Two servos, hip and knee, make up the thigh of a walking robot. A pair of these parts, one on each side, ties their cases together.

- Datum: the hip shaft. The knee shaft is parallel to it, 58.5 mm straight below.
- The hip case points down, tilted 22.5° to the back. The knee case points up, tilted 45° to the back. Both are 20 mm wide and reach 30 mm from their shafts. Their faces are flush on each side.
- Pilot holes for 2 mm screws in the plastic cases, measured along each case from its shaft: on the outer side at 20 (7 to each side) and 27 (centre); on the inner side at 27.5 (7.5 to each side).
- Discs 19.5 mm across turn on both shafts, as near as 1.5 mm to the faces.
- Knee torque up to 1.7 N m at stall.
- One shape for inner, outer, left and right: 6,000 a year.

Since the case faces are flush, a flat plate does the job and no bend is needed. I blank it from 1 mm aluminium 5052-H32; one shape at 6,000 a year carries its tool.

The plate is a strip 22 wide that follows the hip case. It starts 17 from the hip shaft, just before the first screws, and is cut off level 47.5 below that shaft. That leaves 11 to the knee shaft, clear of the disc's 9.75 radius. The cut also drops one of the knee's three outer holes, so two screws hold the case there.

To serve both sides, each plate carries both hole patterns: an outer one uses five screws, an inner one four.

Even if one plate took the whole 1.7 N m, the section through the hip's pair of holes, with a modulus of about 57 mm³, would see 30 MPa. The sheet is therefore no limit; the screws in the plastic cases are.

The part in OpenSCAD (millimetres):

```openscad
// Thigh plate. Origin on the hip pitch axis, x to the back, y up.

$fn = 96;

SHEET = 1;
CORNER_R = 1;
M2_HOLE = 2.3;
PCD = 14;
HORN_HOLES_AT = 20;
FAR_PAIR = [[27.5, 7.5], [27.5, -7.5]];
HORN_SIDE = [[HORN_HOLES_AT, PCD / 2], [HORN_HOLES_AT, -PCD / 2], [HORN_HOLES_AT + PCD / 2, 0]];
THIGH = 58.5;
HIP_SERVO_TILT = 22.5;
KNEE_SERVO_TILT = 45;
THIGH_PLATE_W = 22;
THIGH_PLATE_TOP = 17;
THIGH_PLATE_END = 47.5;

KNEE_SERVO_HOLES = concat(FAR_PAIR, [HORN_SIDE[0], HORN_SIDE[2]]);

module holes(points, d = M2_HOLE) {
    for (p = points)
        translate(p) circle(d = d);
}

module hip_servo() {
    rotate(HIP_SERVO_TILT - 90) children();
}

module knee_servo() {
    translate([0, -THIGH]) rotate(90 - KNEE_SERVO_TILT) children();
}

module outline() {
    offset(r = CORNER_R) offset(delta = -CORNER_R)
        difference() {
            hip_servo()
                translate([THIGH_PLATE_TOP, -THIGH_PLATE_W / 2])
                    square([THIGH, THIGH_PLATE_W]);
            translate([-THIGH, -THIGH_PLATE_END - THIGH])
                square([2 * THIGH, THIGH]);
        }
}

linear_extrude(height = SHEET)
    difference() {
        outline();
        hip_servo() holes(concat(FAR_PAIR, HORN_SIDE));
        knee_servo() holes(KNEE_SERVO_HOLES);
    }
```
